- What it does: ties two floats together and holds the upper part of a model boat's propeller shaft tube.
- Datum: the point on the centre plane where the tube's axis crosses the deck's top face; x forward.
- The tube is 5 mm in diameter. It slopes down toward the stern at 15 degrees and is bonded in.
- The floats' flat tops lie 4 mm under the datum and start 30 mm to each side.
- Rails 4 mm thick run along both sides, inner faces at 46 mm. Their undersides are rebated 2 mm high and 5.2 mm deep, as long as this part requires.
- A lead rises through the deck near x = 28; keep at least 4 mm behind it.
- Loads: 1.25 N of thrust along the tube, shared with a strut farther aft, and about 8 N from the tube and shaft in a drop.
- Often wet. 10 pieces a year.

At 15 degrees, a 5.2 mm hole for the tube and its glue cuts each face over 5.2 / sin 15° = 20 mm. Between top and bottom face it moves 4 / tan 15° = 15 mm aft. It therefore takes up 35 mm of the plank's width, from x = 10 to -25.

That sets the width of 48 mm, from x = 20 to -28. It leaves 10 mm of whole wood ahead of the hole and 3 mm behind it, the thinnest place. The tube is thicker than the plank, so it lies in a long slot, and that gives plenty of glue area for a newton or so of thrust.

The plank is spruce, 4 mm thick, with its grain across the boat to span the floats. Tongues 2 mm thick and 5 mm long fit under the rails. It is routed flat, then stood on an angle plate so that the hole can be cut along its own axis.

The part in build123d (millimetres):

```python
"""Tube plank. The origin is the middle of its underside, x forward and z up; the brief's datum lies at (4, 0, 4)."""

from build123d import *

DECK_L, DECK_W, DECK_T = 432, 122, 4
RAIL_W = 15
RAIL_Y = DECK_W / 2 - RAIL_W  # inner face of a rail
LAP_L, LAP_T, LAP_R = 5, 2, 3  # half lap of each plank under the rails
BOW_PLANK_W, TUBE_PLANK_W, SLOT_L = 42, 48, 24
TUBE_PLANK_X = DECK_L / 2 - BOW_PLANK_W - SLOT_L - TUBE_PLANK_W / 2
SHAFT_X, SHAFT_ANGLE = 130, 15
TUBE_HOLE_D = 5.2  # in plank and strut, with a glue line
LOW = (Align.CENTER, Align.CENTER, Align.MIN)
ALONG = Vector(1, 0, 0).rotate(Axis.Y, -SHAFT_ANGLE)


def rounded_polygon(corners):
    """A face through corners (x, y, radius)."""
    with BuildSketch() as outline:
        with BuildLine():
            Polyline([c[:2] for c in corners], close=True)
        make_face()
        for x, y, radius in corners:
            if radius:
                fillet(outline.vertices().sort_by_distance((x, y, 0))[0], radius)
    return outline.sketch


def plank_outline(width, end=0):
    """end: 1 or -1 keeps the corners square on the side that ends the deck."""
    reach = RAIL_Y + LAP_L
    return rounded_polygon([(u * width / 2, v * reach, 0 if u == end else LAP_R) for u, v in ((-1, -1), (1, -1), (1, 1), (-1, 1))])


def plank(width, end=0):
    """A cross plank, grain along y, with a tongue under each rail."""
    with BuildPart() as board:
        extrude(plank_outline(width, end), LAP_T, dir=(0, 0, 1))
        Box(width, 2 * RAIL_Y, DECK_T, align=LOW)
    return board.part


with BuildPart() as board:
    add(plank(TUBE_PLANK_W))
    with BuildSketch(Plane((SHAFT_X - TUBE_PLANK_X, 0, DECK_T), z_dir=ALONG)):
        Circle(TUBE_HOLE_D / 2)
    extrude(amount=TUBE_PLANK_W, both=True, mode=Mode.SUBTRACT)

result = board.part
```
